A moving arm runs along the top of a dispenser's tower and needs a lid that fingers and drips can't pass. Datum: the seam with the tower's panels, middle of the rear face; y forward, z up.

- Tower: 120 mm wide, 335 mm long outside.
- The beam below is 116.6 mm wide, and 117.4 mm over two short side pads with M3 threads at y 313, z 4.
- The arm's hood, 84 mm wide, reaches z 56.3. It spans y 129 to 293.7 at home and travels with the arm. The head's underside passes at z 62.5.
- An 84 mm wide mount rises from the arm, from y 294 forwards at home, and runs 150 mm out to the front.
- An M20 conduit gland stands on top at (20.5, 26).
- Flat plates 1.2 mm thick close the rear end and both sides of the front opening.
- Solvent wipes; folded work strays by 0.5 mm. 30 a year.

The top has only 6.2 mm between hood and head. Sheet of 1.2 mm with its outer face at z 59 leaves 1.5 mm below and 3.5 mm above.

It is a channel of DC01 steel, laser-cut and bent, then powder-coated once the end plates are welded on. The shoulders have a 13.5 mm outside radius, which wipes clean. The channel is 332.6 mm long, so the plates at both ends bring it to the tower's 335.

The notch is 90 mm wide, 3 mm clear of the mount on each side. It starts at y 290, 4 mm behind the mount, and is open to the front so the arm can run out. Beside each shoulder it leaves only 1.5 mm of flat, too little for the die to bear on, so its waste stays in the blank on bridges and is cut out after bending. Inside, the legs stand 117.6 mm apart: 0.5 mm a side over the beam, and 0.1 mm at its pads. Bent 0.5 mm narrow, the channel is 0.3 mm tight over the pads even before its coat, so its front ends, which the notch leaves free, spring over them. The side screws pass 4 mm holes, because a hole beyond a bend can't be placed closer.

With the arm out, its hood fills the notch but for a 3 mm slot on each side. No fingertip passes, but a drip does and lands on the beam, so the lid alone misses that need. It can't close the slot, because the mount needs those 3 mm to pass. So the head's designer is asked for an apron of 1 mm sheet behind the head, 104 mm wide and reaching 160 mm back from the mount's rear. Its underside is at z 64, 5 mm over the lid, because a front bend 1° out lowers its rear edge by almost 3 mm. Its sides lie 7 mm outside the notch, where they shed drips onto the lid's shoulders. With the arm right out it ends only 6 mm behind the notch, over flat sheet, so its rear edge is turned up 5 mm and lets no drip off there. Its front edge is turned up against the head's rear and takes the screws, with a strip of EPDM rubber between, or drips that run down the head would creep through the joint into the notch. It must be screwed on, because it has to come off before the lid can be lifted, or a key put down through the notch to the idler of the arm's belt.

The part in CadQuery (millimetres):

```python
"""Top cover. Origin: on the seam, at the rear panel's middle."""

import cadquery as cq

FOLD_HOLE = 4
SHEET = 1.2
TOWER_W, TOWER_L, TOWER_H = 120, 335, 361
SEAM_Z = 302
SHOULDER_R = 13.5
NOTCH_W, NOTCH_Y = 90, 290
COVER_SCREW_Y = 313
COVER_SCREW_Z = 306
TOWER_GLAND = (20.5, 26)
GLAND_HOLE = 20.5


def shoulders(width, height, radius):
    """A block as long as the cover, with its two upper long edges rounded."""
    return (
        cq.Workplane("XY", origin=(0, SHEET, 0))
        .box(width, TOWER_L - 2 * SHEET, height, centered=(True, False, False))
        .edges("|Y and >Z")
        .fillet(radius)
    )


height = TOWER_H - SEAM_Z

cover = shoulders(TOWER_W, height, SHOULDER_R).cut(
    shoulders(TOWER_W - 2 * SHEET, height - SHEET, SHOULDER_R - SHEET)
)

notch = (
    cq.Workplane("XY", origin=(0, NOTCH_Y, height - SHEET))
    .box(NOTCH_W, TOWER_L + 5 - NOTCH_Y, SHEET, centered=(True, False, False))
    .edges("|Z")
    .fillet(2)
)
gland = (
    cq.Workplane("XY", origin=(0, 0, height))
    .moveTo(*TOWER_GLAND)
    .circle(GLAND_HOLE / 2)
    .extrude(-SHEET)
)
screws = (
    cq.Workplane("YZ", origin=(-TOWER_W / 2, 0, 0))
    .moveTo(COVER_SCREW_Y, COVER_SCREW_Z - SEAM_Z)
    .circle(FOLD_HOLE / 2)
    .extrude(TOWER_W)
)

result = cover.cut(notch).cut(gland).cut(screws)
```
